- Carries a chain sheave, and beside it a light guide pulley, at the top of a lift mast.
- Datum: the sheave's middle plane, on the pin's axis.
- Sheave bearing: bore 40, width 36.5, with a 9 mm spacer (bore 40.2) on each side.
- Two hanger plates, 15 thick with 40 mm holes; their inner faces are at −27.75 and +27.75.
- Guide pulley: plastic, bore 40.3, from −90.25 to −43.25. It turns on the pin and must be kept on it.
- The pin goes in from the minus side. On the plus side a ram stands at +87.
- Chain load: 35 kN at the datum, at every lift.
- The pin must not turn or wander, yet come out for a new bearing.
- 400 a year.

Bearing and hangers fix the diameter at 40. With the load taken at one point midway between the hangers, 35 kN bends the pin with 17.5 × 35.25 = 617 N m, or 98 MPa. It is turned from 42CrMo4, which bears that repeatedly.

To stop it turning, the pin is pressed into one hanger only, the minus one: there it is 40.07. That size runs on under the pulley, which still has 0.23 mm of play. From −27.75 on the pin is a plain 40, so it slides through the bearing and the far hanger, and the press fit bites only at the end of the stroke.

A Ø52 head, 8 thick, keeps the pulley on with 0.5 mm of play at each side. A circlip groove starts at the far hanger's outer face, +42.75. The tip ends 7 beyond that, chamfered to find the holes.

With a plain head, the pin couldn't be got out for a new bearing. The press fit takes some 30 to 40 kN to shift, the ram leaves only 37 mm behind the tip to drive it from, and a puller can't get behind the head, 0.5 mm from the pulley. So the head's end has an M16 thread on the axis, 30 deep; its drill stops 20 mm short of the hanger, so the pin is solid where it is pressed and bent. Once the circlip is off, a class 8.8 stud there, with a nut on a 20 mm plate, draws the pin into a sleeve, 54 inside, 80 outside and 30 long, that stands on the pulley round the head. At 40 kN the sleeve presses 15 MPa on the pulley, which acetal bears easily; the pulley backs onto the hanger, and after 15 mm the pin is free.

CAD program (CadQuery, mm):

```python
"""Sheave pin."""

import cadquery as cq

SHEAVE_BEARING = (40, 90, 36.5)
SPACER_L = 9
HANGER_T = 15
PULLEY_W = 47
PRESS = 0.07
PLAY = 0.5
PULLER_THREAD, PULLER_DEPTH = (16, 2), 30  # M16 in the head's end: a stud there draws the pin out of its press fit
CIRCLIP = {40: (37.5, 1.75), 90: (93.5, 3)}  # DIN 471 and 472: groove, thickness

SHEAVE_SIDE = SHEAVE_BEARING[2] / 2 + SPACER_L  # from a sheave's middle to the far face of its spacer
PIN_CLIP = SHEAVE_SIDE + PLAY + HANGER_T  # and to that of its hanger

d, head = SHEAVE_BEARING[0], -PIN_CLIP - PULLEY_W - 2 * PLAY
thread, pitch = PULLER_THREAD
seat = HANGER_T - PIN_CLIP  # the end of the press fit

groove_d, clip_t = CIRCLIP[d]
groove = (
    cq.Workplane("XY", origin=(0, 0, PIN_CLIP))
    .circle(d / 2 + 1)
    .circle(groove_d / 2)
    .extrude(clip_t + 0.1)
)

result = (
    cq.Workplane("XY", origin=(0, 0, head - 8))
    .circle(52 / 2)
    .extrude(8)
    .faces("<Z")
    .edges()
    .chamfer(1)
    .faces(">Z")
    .workplane()
    .circle((d + PRESS) / 2)
    .extrude(seat - head)
    .faces(">Z")
    .workplane()
    .circle(d / 2)
    .extrude(PIN_CLIP + 7 - seat)
    .faces(">Z")
    .edges()
    .chamfer(1)
    .cut(groove)
    .faces("<Z")
    .workplane()
    # the tap drill goes three pitches deeper
    .cboreHole(thread - pitch, thread, PULLER_DEPTH, depth=PULLER_DEPTH + 3 * pitch)
)
```
